- Lower housing of a pneumatic prosthetic knee; it joins the shank tube to the linkage and encloses the air cylinder. 600 a year.
- Datum: tube axis x = 0, rearward positive; foot z = 0; y across.
- Tube: 30 mm, inserted 25 mm, clamped by an M6 screw.
- Cylinder, from below: M30 × 1 base from z = 25; 28 mm liner and flange up to z = 92; 16 mm neck through the roof; 14 mm rod guide above it.
- Front pivot (-14.5, 107.5), rear pivot (16, 106.5): flanged bushes 12 mm outside, 9 mm long, flange 18 × 1 mm.
- Rear link between the rear bushes: 21.9 mm wide, swings 40 degrees forward. Front links: from y = ±20.55, their bosses from ±18.55.
- Each chamber needs a throttle (M5 × 0.5 screw) and a 3 mm ball check valve, reachable from behind.
- Ultimate: 12.0 kN down the front links, 8.2 kN upward pull at the rear pivot; 20 bar inside.
- Rain, dust; low mass.

The body has to be light, airtight and strong at two pivots, so it is milled from 7075-T6, bored on the lathe and anodised.

A 42 mm barrel, cut to 40 mm across its side flats, leaves 5 mm of wall beside the liner, under the 1 mm side flutes. It widens upward into a Y that carries both pivots. A 24 mm well between the rear ears passes the rear link and rod guide; the ears are 8 mm thick, matching the bushes' length behind the flange. Two scoops behind the front boss clear the swinging link. The roof left under the well is 5 mm thick.

An 18 mm wide rear rib holds each chamber's throttle and check valve side by side, so their holes are straight drillings from outside.

The clamp slit is 1.5 mm wide. Its saw arc meets the socket wall at z = 24.4, just below the base's thread, which it therefore does not cut. A 63 mm saw could not get there: at full depth its centre would be 8.5 mm from the barrel's foot, and its 16 mm bore alone takes 8 mm, so the arbor's collars would strike the body. The slit is therefore drawn for a 100 mm saw centred at x = -36, z = -21, which leaves the collars a radius of 26 mm. The far lug is tapped, so the clamp needs no nut.

The model, in CadQuery:

```python
"""Body."""

import math
import cadquery as cq

PIVOT_B = cq.Vector(-14.5, 107.5)  # front links and body
PIVOT_D = cq.Vector(16, 106.5)  # rear link and body
HALF_W = 20  # half the body's width
GAP_HALF = 12  # half the gap between the rear ears
LEAD_IN = 0.3
CHAMFER = 0.5
CHIP_ROOM, REAM_STOCK = 0.5, 0.25  # under a reamer, and what a large reamer takes
BUSH_D = 12
RECESS_D, RECESS_DEPTH = 18.3, 2.5  # for a front bush's flange and the link's boss
BARREL_R = 21
BOSS_R, BODY_EAR_R = 13, 11.5
FLANK_R, FLANK_FOOT = 32, 6  # the two sweeps of the Y, and their distance from the axis at its foot
RELIEF_DEPTH, RELIEF_CORNER = 1, 1.6
RELIEF_TOP, RELIEF_SHOULDER, RELIEF_WAIST, RELIEF_FOOT = 96.3, (12.8, 92.5), (6.3, 85), (1.8, 75.5)
FLUTE_W, FLUTES = 5.5, ((32, 66.5), (7, 22))
RIB_HALF, RIB_EDGE_R, RIB_ROOT_R = 9, 3, 3.2
RIB_TOP, RIB_FOOT = cq.Vector(29, 97), cq.Vector(35.5, 18)  # its rear face
WELL_FRONT, WELL_CORNER = -7.1, 3.2  # the well between the ears; its front wall clears the rod's guide
SCOOP_D, SCOOP_CLEAR, SCOOP_ANGLE = 50, 9.3, 52  # two scoops in the back of the boss, this far from pivot B, pass the rear link's cheeks
SOCKET_D, PYLON_DEPTH = 30.02, 25  # socket for a standard 30 mm pylon, H7; the tube stands on the base
FOOT_CHAMFER, PYLON_LEAD_IN = 0.8, 1
LUG_AT, LUG_R = cq.Vector(-20, 10.5), 7.5
LUG_SIDE = ((-6, 20.05), (-20, 17), (-28, 12.5))
CLAMP_SCREW_D = 6
CLAMP_SEAT_Y = -11.5
CLAMP_SEAT_D = 11
SLIT_W, SLIT_SAW_D, SLIT_SAW_AT = 1.5, 100, (-36, -21)  # the slit ends in the saw's arc; the saw's size keeps its arbor's collars clear of the barrel
CLEARANCE_HOLE = {4: 4.5, 6: 6.6, 10: 11}
LINER_D = 28
ROOF_Z = 92
BASE_D, FINE_PITCH, BODY_THREAD_END = 30, 1, 30.2  # M30 x 1 base: a short thread, as on any cylinder's end cap
CONE_Z, CONE_ANGLE = 31.5, 30  # it leads the liner and the base's ring into the body
GALLERY_D, GALLERY_W, GALLERY_RAMP = 29, 2.2, 1.1  # round the liner's mouth, from its notches to the lower ports
NECK_D = 16
BARREL_SEAL_D = 18.5
SLIDING_SQUEEZE, RESTING_SQUEEZE = 0.11, 0.2
SLIDING_SEALS = ("rod", "piston")
SEALS = {"rod": (9, 1.5), "piston": (23, 1.5), "screw": (4.5, 1), "barrel": (16, 1), "base": (25, 1.5), "assist": (19, 1), "valve": (2.5, 1)}
PORT_Z = (37.6, 90.5)  # where the lower and the upper ports meet the cylinder
VALVE_Y, CHECK_Y = 3.75, -3.75  # each chamber's throttle and check valve lie side by side
EXHAUST_D, EXHAUST_DEPTH = 3, 12
FILTER_BORE = 4.9
FILTER_BORE_L = 3
VALVE_D, VALVE_PITCH, VALVE_TAP_L, VALVE_DRILL_L = 5, 0.5, 5, 6.6
VALVE_BORE, VALVE_BORE_L, VALVE_PORT_D = 4.1, 13.5, 1.6
VALVE_PIN_D, VALVE_PIN_L, VALVE_PIN_DEPTH, VALVE_PIN_OFFSET = 1.5, 8, 5.8, 2.15  # the stop: a spring pin beside the screw's waist, which its collar meets
CHECK_PORT_D = 2
CHAMBER_D = 4
CHAMBER_L = 13.5
CHECK_SEAT_D = 4.5
CHECK_SEAT_BORE_L = 6.8
DRILL_POINT = 118
FORK_HALF = 7


def polar(centre, radius, angle):
    turn = math.radians(angle)
    return centre + cq.Vector(radius * math.cos(turn), radius * math.sin(turn))


def heading(start, end):
    way = end - start
    return math.degrees(math.atan2(way.y, way.x))


def tangent(centre, radius, other, other_radius, hand):
    """Direction from both centres to where a common outer tangent touches; hand 1 is left of the line to the other."""
    return heading(centre, other) + hand * math.degrees(math.acos((radius - other_radius) / (other - centre).Length))


def space(point, y=0):
    return cq.Vector(point.x, y, point.y)


def point_depth(d, inner_d=0):
    """Length of a drill's cone between two diameters."""
    return (d - inner_d) / 2 / math.tan(math.radians(DRILL_POINT / 2))


def squeezed(seal):
    """Thickness of an O-ring's cord when fitted."""
    return SEALS[seal][1] * (1 - (SLIDING_SQUEEZE if seal in SLIDING_SEALS else RESTING_SQUEEZE))


SIDES = ENDS = (-1, 1)  # near and far; lower and upper
RECESS_Y = HALF_W - RECESS_DEPTH
WELL_Z = RIB_TOP.y
NECK_HOLE_END = WELL_Z + LEAD_IN
SCOOP_CENTRE = polar(PIVOT_B, SCOOP_CLEAR + SCOOP_D / 2, SCOOP_ANGLE)
RIB_ALONG = space((RIB_TOP - RIB_FOOT).normalized())
RIB_FACE = cq.Plane(space(RIB_TOP), RIB_ALONG, cq.Vector(RIB_ALONG.z, 0, -RIB_ALONG.x))  # x up the rib, z out of it


def in_rib(port_z, y, depth=0):
    """A place on the hole that leads to a port, with z into the rib."""
    along = RIB_FACE.toLocalCoords(cq.Vector(LINER_D / 2, 0, port_z)).x
    origin = RIB_FACE.toWorldCoords((along, 0, -depth)) + cq.Vector(0, y, 0)
    return cq.Plane(origin, cq.Vector(0, 1, 0), RIB_FACE.zDir * -1)


def valve_pin_mouth(port_z):
    """On the rib's far side, with z into it."""
    origin = in_rib(port_z, RIB_HALF, VALVE_PIN_DEPTH).origin - RIB_ALONG * VALVE_PIN_OFFSET
    return cq.Plane(origin, RIB_FACE.zDir, cq.Vector(0, -1, 0))


def drilled(mouth, d, depth):
    """The room that a drill leaves, with its point."""
    hole = (
        cq.Workplane("XZ")
        .polyline([(0, -1), (d / 2, -1), (d / 2, depth), (0, depth + point_depth(d))])
        .close()
        .revolve(360, (0, 0), (0, 1))
    )
    return cq.Workplane(obj=hole.val().moved(cq.Location(mouth)))


def seat(at, d, near, far, lead_in=LEAD_IN):
    """A bore along y between two faces, with a lead-in at each."""
    return (
        cq.Workplane("XY", origin=space(at).toTuple())
        .polyline([(0, near), (d / 2 + lead_in, near), (d / 2, near + lead_in), (d / 2, far - lead_in), (d / 2 + lead_in, far), (0, far)])
        .close()
        .revolve(360, (0, 0), (0, 1))
    )


def bush_seats(front, rear):
    """The front pivot's bore with a recess in each face, and the rear pivot's through both ears."""
    seats = seat(front, BUSH_D, -RECESS_Y, RECESS_Y, CHAMFER)
    for side in SIDES:
        recess = cq.Workplane("XZ", origin=space(front, side * RECESS_Y).toTuple()).circle(RECESS_D / 2).extrude(-side * RECESS_DEPTH)
        seats = seats.union(recess)
    return (
        seats
        .union(seat(rear, BUSH_D, -HALF_W, -GAP_HALF, CHAMFER))
        .union(seat(rear, BUSH_D, GAP_HALF, HALF_W, CHAMFER))
    )


def turned(*corners):
    """A round piece, from corners of half its section given as (diameter, z)."""
    return cq.Workplane("XZ").polyline([(d / 2, z) for d, z in corners]).close().revolve(360, (0, 0), (0, 1))


def flank_centre(pivot, radius, side):
    x = side * (FLANK_FOOT + FLANK_R)
    return cq.Vector(x, pivot.y - math.sqrt((FLANK_R + radius) ** 2 - (x - pivot.x) ** 2))


def yoke_outline():
    front, rear = flank_centre(PIVOT_B, BOSS_R, -1), flank_centre(PIVOT_D, BODY_EAR_R, 1)
    top = tangent(PIVOT_B, BOSS_R, PIVOT_D, BODY_EAR_R, 1)
    flank_end, back_start = heading(front, PIVOT_B), heading(rear, PIVOT_D)
    ridge_end = polar(PIVOT_D, BODY_EAR_R, top)
    return (
        cq.Workplane("XZ")
        .moveTo(-FLANK_FOOT, front.y)
        .threePointArc(polar(front, FLANK_R, flank_end / 2), polar(front, FLANK_R, flank_end))
        .threePointArc(polar(PIVOT_B, BOSS_R, 180), polar(PIVOT_B, BOSS_R, top))
        .lineTo(ridge_end.x, ridge_end.y)
        .threePointArc(polar(PIVOT_D, BODY_EAR_R, 0), polar(rear, FLANK_R, back_start))
        .threePointArc(polar(rear, FLANK_R, (back_start + 180) / 2), polar(rear, FLANK_R, 180))
        .close()
    )


def side_reliefs():
    """The three-cornered pocket and the two flutes of each side face."""
    (shoulder_x, shoulder_z), (waist_x, waist_z), (foot_x, foot_z) = RELIEF_SHOULDER, RELIEF_WAIST, RELIEF_FOOT
    pocket = (
        cq.Sketch()
        .arc(RELIEF_FOOT, RELIEF_WAIST, RELIEF_SHOULDER)
        .arc(RELIEF_SHOULDER, (0.0, RELIEF_TOP), (-shoulder_x, shoulder_z))
        .arc((-shoulder_x, shoulder_z), (-waist_x, waist_z), (-foot_x, foot_z))
        .segment((-foot_x, foot_z), RELIEF_FOOT)
        .assemble()
        .vertices()
        .fillet(RELIEF_CORNER)
    )
    reliefs = cq.Workplane("XZ", origin=(0, RELIEF_DEPTH - HALF_W, 0)).placeSketch(pocket).extrude(RELIEF_DEPTH)
    for low, high in FLUTES:
        reliefs = reliefs.moveTo(0, (low + high) / 2).slot2D(high - low, FLUTE_W, 90).extrude(RELIEF_DEPTH)
    return reliefs.mirror("XZ", union=True)


def rib_outline():
    top = RIB_TOP + (RIB_TOP - RIB_FOOT).normalized()
    return cq.Workplane("XZ").polyline([(0, RIB_FOOT.y), (RIB_FOOT.x, RIB_FOOT.y), (top.x, top.y), (0, top.y)]).close()


def lug_outline():
    return cq.Workplane("XZ").moveTo(LUG_AT.x / 2, LUG_AT.y).slot2D(-LUG_AT.x + 2 * LUG_R, 2 * LUG_R)


def lug_plan():
    start, middle, end = LUG_SIDE
    return (
        cq.Workplane("XY")
        .moveTo(*start)
        .threePointArc(middle, end)
        .lineTo(end[0], -end[1])
        .threePointArc((middle[0], -middle[1]), (start[0], -start[1]))
        .close()
    )


def rib_holes(port_z):
    """The stepped holes of a throttle and of its check valve, each as (its mouth's plane, (diameter, depth) of each drill)."""
    valve, check = in_rib(port_z, VALVE_Y), in_rib(port_z, CHECK_Y)
    reach = (valve.origin.x - (GALLERY_D if port_z == PORT_Z[0] else LINER_D) / 2) / RIB_ALONG.z + 0.9  # just into the bore
    return [(valve, [(VALVE_D - VALVE_PITCH, VALVE_DRILL_L), (VALVE_BORE, VALVE_BORE_L), (VALVE_PORT_D, reach)]),
            (check, [(FILTER_BORE, FILTER_BORE_L), (CHECK_SEAT_D, CHECK_SEAT_BORE_L), (CHAMBER_D, CHAMBER_L), (CHECK_PORT_D, reach)])]


def exhaust(port_z):
    """The hole that lets a throttle's air out: the lower one's at the rib's foot, the upper one's in the well."""
    inner = in_rib(port_z, VALVE_Y, EXHAUST_DEPTH).origin
    way, face_z = (RIB_ALONG, RIB_FOOT.y) if port_z == PORT_Z[0] else (cq.Vector(0, 0, -1), WELL_Z)
    reach = (inner.z - face_z) / way.z
    return cq.Plane(inner - way * reach, cq.Vector(0, 1, 0), way), [(FILTER_BORE, FILTER_BORE_L), (EXHAUST_D, reach)]


def valve_pin_hole(port_z):
    return valve_pin_mouth(port_z), [(VALVE_PIN_D, VALVE_PIN_L)]


def barrel():
    """The barrel, and the root of the rib."""
    height = WELL_Z - RIB_FOOT.y
    foot = cq.Workplane("XY", origin=(0, 0, RIB_FOOT.y))
    root = foot.box(RIB_TOP.x - RIB_EDGE_R - 2, 2 * RIB_HALF, height, centered=(False, True, False))
    return foot.circle(BARREL_R).extrude(height).union(root).edges("|Z").edges("<X").fillet(RIB_ROOT_R)


def body_bore():
    # Pylon socket, thread for the base, seat of the liner with its gallery, and the roof with the rod guide's sealing ring and neck
    core, (low, high) = BASE_D - FINE_PITCH, (PORT_Z[0] + end * GALLERY_W / 2 for end in ENDS)
    cone_end, ring_top = CONE_Z + (core - LINER_D) / 2 / math.tan(math.radians(CONE_ANGLE)), ROOF_Z + squeezed("barrel")
    return turned((0, 0), (SOCKET_D + 2 * PYLON_LEAD_IN, 0), (SOCKET_D, PYLON_LEAD_IN), (SOCKET_D, PYLON_DEPTH), (BASE_D, PYLON_DEPTH), (BASE_D, BODY_THREAD_END),
                  (core, BODY_THREAD_END), (core, CONE_Z), (LINER_D, cone_end),
                  (LINER_D, low - GALLERY_RAMP), (GALLERY_D, low), (GALLERY_D, high), (LINER_D, high + GALLERY_RAMP), (LINER_D, ROOF_Z),
                  (BARREL_SEAL_D, ROOF_Z), (BARREL_SEAL_D, ring_top), (NECK_D + 2 * LEAD_IN, ring_top), (NECK_D, ring_top + LEAD_IN),
                  (NECK_D, NECK_HOLE_END), (NECK_D - REAM_STOCK, NECK_HOLE_END), (NECK_D - REAM_STOCK, NECK_HOLE_END + CHIP_ROOM), (0, NECK_HOLE_END + CHIP_ROOM))


rib = rib_outline().extrude(RIB_HALF, both=True).faces(">X").edges("not |Y").fillet(RIB_EDGE_R)
lugs = lug_outline().extrude(BARREL_R, both=True).intersect(lug_plan().extrude(LUG_AT.y + 2 * LUG_R))
body = (
    cq.Workplane("XY")
    .circle(BARREL_R)
    .extrude(RIB_FOOT.y)
    .faces("<Z")
    .edges()
    .chamfer(FOOT_CHAMFER)
    .union(barrel())
    .union(rib)
    .union(yoke_outline().extrude(HALF_W, both=True))
    .union(lugs)
    .intersect(cq.Workplane("XY").box(4 * BARREL_R, 2 * HALF_W, 4 * PIVOT_B.y))  # the side flats
    .cut(side_reliefs())
)

# Well for the rear link and the rod, the two pivots, and the cylinder
well = (
    cq.Workplane("XY", origin=(WELL_FRONT, 0, WELL_Z))
    .box(2 * RIB_TOP.x, 2 * GAP_HALF, 2 * BOSS_R, centered=(False, True, False))
    .edges("|Z")
    .fillet(WELL_CORNER)
)
body = body.cut(well)
for side in SIDES:
    scoop = cq.Workplane("XZ", origin=space(SCOOP_CENTRE, side * FORK_HALF).toTuple()).circle(SCOOP_D / 2).extrude(-side * (GAP_HALF - FORK_HALF))
    body = body.cut(scoop)
body = body.cut(bush_seats(PIVOT_B, PIVOT_D)).cut(body_bore())

# Clamp: slit, tapped far lug, clearance hole and seat in the near one
body = body.cut(cq.Workplane("XZ").moveTo(*SLIT_SAW_AT).circle(SLIT_SAW_D / 2).extrude(SLIT_W / 2, both=True))
for d, y in ((CLAMP_SCREW_D, HALF_W), (CLEARANCE_HOLE[CLAMP_SCREW_D], 0), (CLAMP_SEAT_D, CLAMP_SEAT_Y)):
    body = body.cut(cq.Workplane("XZ", origin=space(LUG_AT, y).toTuple()).circle(d / 2).extrude(HALF_W + y))

# Air passages, and the throttles' threads and pin holes
for port_z in PORT_Z:
    body = body.cut(cq.Workplane(in_rib(port_z, VALVE_Y)).circle(VALVE_D / 2).extrude(VALVE_TAP_L, both=True))
    for mouth, steps in (*rib_holes(port_z), exhaust(port_z), valve_pin_hole(port_z)):
        for d, depth in steps:
            body = body.cut(drilled(mouth, d, depth))

result = body
```
